Behind a small hatch in a sweeper's front panel sit the charging socket, a key switch and a reset button. This part is the recess that holds them.

Datum: the socket's axis, and the closed hatch's outer face as depth 0.
- Hatch: 208 × 142 mm, centred on the axis, 3 thick, lower corners cut off by about 40 × 26. It turns on two 4 mm pins, 62 up, 9 deep, which enter the recess's sides.
- Two 6 × 3 magnets, 62 each side and 51 down, must face the hatch's own at depth 25.
- Panel: 4 mm ASA. Its opening is 8.4 mm larger than the hatch all round. Its outside leans and bows: it lies about 2 mm ahead of depth 0 at the opening's foot and 2 mm behind it at the upper corners. The recess goes in from behind.
- Socket: 55.4 mm body, four M5 screws at ±32. Switch and button: 22 mm barrels, 72 to each side, standing up to 16 mm proud.
- Rain; daily plugging by hand.
- 100 a year, in the panel's colour.

At 100 a year a mould with side cores for the hinge holes would not pay. Sintered PA12 needs no tool, is tough enough for daily plugging and takes paint.

The magnets set the floor at depth 25. With the hatch's inside at 3, the switches have 22 mm for their 16. The inner outline follows the hatch with 4.3 mm of air all round, slanted corners included. The floor is 4 mm thick, the walls 3.5 mm.

The rim has 0.6 mm to spare all round in the panel's opening. With 4 mm walls it would have 0.1 mm, and many a recess would not go in: sintered PA12 holds about 0.3 %, or 0.7 mm on the rim's 223.6 mm, and the paint alone takes up 0.1 mm a side. Of the 1.2 mm across the opening, that leaves 0.3 mm. Behind the rim a flange, 10.5 mm wide and 5 thick, runs all round, 8 mm back from it. It takes the glue on the panel's inside. The flange is flat at depth 9 and the panel's inside lies at about 2 to 6, so the glue has 3 to 7 mm to bridge: a thick bead of polyurethane, not a thin glue.

The hinge pins run in 4.3 mm holes right through the side walls, so they can be pushed through into the hatch's ends. These holes open into the panel's glue: their axis, at depth 9, lies in the flange's front face. Glue there would block the holes, or lock the pins and the hatch with them. So the hatch is hung before the recess is glued in, on pins 16 mm long. Pins of 18 mm, pushed home in the hatch, would still stand 0.2 mm out of the walls. The shorter ones are glued into the hatch's ends alone, with their tips 0.5 mm inside the walls' outer faces, so 3 mm of each runs in its wall. Half of each hole runs on as a groove across the flange. Tape pressed into the corner must cover the hole and the groove's first 5 mm, and glue must fill the rest of the groove, or rain gets in behind the panel. The hatch can slide 1.3 mm to either side, and a pin's tip would then stand 0.8 mm out of its wall and lift the tape. So the hatch must be wedged in the middle until the panel's glue has set. The magnet pockets are 3 mm deep, too deep for the 4 mm floor alone, so a boss behind each leaves 3 mm under it.

The model, in CadQuery:

```python
"""Charging well. x runs across, y inward and z up; the brief's datum lies at y = -203, z = 832.

HATCH_W, HATCH_TOP and HATCH_LOW lie 2 mm outside the hatch's own edge.
"""

import cadquery as cq

SIDES = (1, -1)  # left, right
CLEAR = {3: 3.4, 4: 4.5, 5: 5.5, 6: 6.6, 8: 9, 10: 11, 12: 13}  # clearance holes, ISO 273
SKIN = 4
HATCH_W = 212
HATCH_TOP = 905
HATCH_LOW = 759
HATCH_CORNER = (40, 26)
HATCH_FLOOR = -178
HATCH_GAP = 2.3
RIM_PLAY = 0.5  # taken off the walls' outside, so that the painted rim goes into the panel's opening
WELL_Y = -202
HATCH_PIN = (-194, 894, 4, 16)  # y, z, diameter, length; the pins end inside the walls
SOCKET_Z, SOCKET_HOLE = 832, 56  # charging socket
SWITCH_X = 72
PANEL_HOLE = 22.5
SOCKET_SCREW = 32
HATCH_FOOT_X = 62
HATCH_FEET = [(s * HATCH_FOOT_X, HATCH_LOW + 22) for s in SIDES]
MAGNET = (6, 3)


def front_plane(y, z=0):
    """Workplane with x and z as its axes, facing forward."""
    return cq.Workplane("XZ", origin=(0, y, z))


def hatch_outline(y, grow):
    """The hatch's outline with corners of radius 6, grown all round."""
    half, (run, rise) = HATCH_W / 2, HATCH_CORNER
    side = [(half - run, HATCH_LOW), (half, HATCH_LOW + rise), (half, HATCH_TOP)]
    points = side + [(-x, z) for x, z in side[::-1]]
    return front_plane(y).polyline(points).close().offset2D(-6).offset2D(6 + grow)


# cup and bonding flange
cup = hatch_outline(WELL_Y, HATCH_GAP + SKIN - RIM_PLAY).extrude(-(HATCH_FLOOR + SKIN - WELL_Y))
flange = hatch_outline(WELL_Y + 8, HATCH_GAP + SKIN + 10).extrude(-5)
pocket = hatch_outline(WELL_Y, HATCH_GAP).extrude(WELL_Y - HATCH_FLOOR)

socket_holes = (
    front_plane(HATCH_FLOOR, SOCKET_Z)
    .circle(SOCKET_HOLE / 2)
    .rarray(2 * SOCKET_SCREW, 2 * SOCKET_SCREW, 2, 2)
    .circle(CLEAR[5] / 2)
    .pushPoints([(s * SWITCH_X, 0) for s in SIDES])
    .circle(PANEL_HOLE / 2)
    .extrude(-SKIN)
)
pin_holes = (
    cq.Workplane("YZ")
    .pushPoints([HATCH_PIN[:2]])
    .circle((HATCH_PIN[2] + 0.3) / 2)
    .extrude(HATCH_W, both=True)
)
feet = front_plane(HATCH_FLOOR).pushPoints(HATCH_FEET).circle(14 / 2).extrude(-SKIN - 2)
magnets = front_plane(HATCH_FLOOR).pushPoints(HATCH_FEET).circle((MAGNET[0] + 0.2) / 2).extrude(-MAGNET[1])

result = (
    cup.union(flange)
    .cut(pocket)
    .cut(socket_holes)
    .cut(pin_holes)
    .union(feet)
    .cut(magnets)
)
```
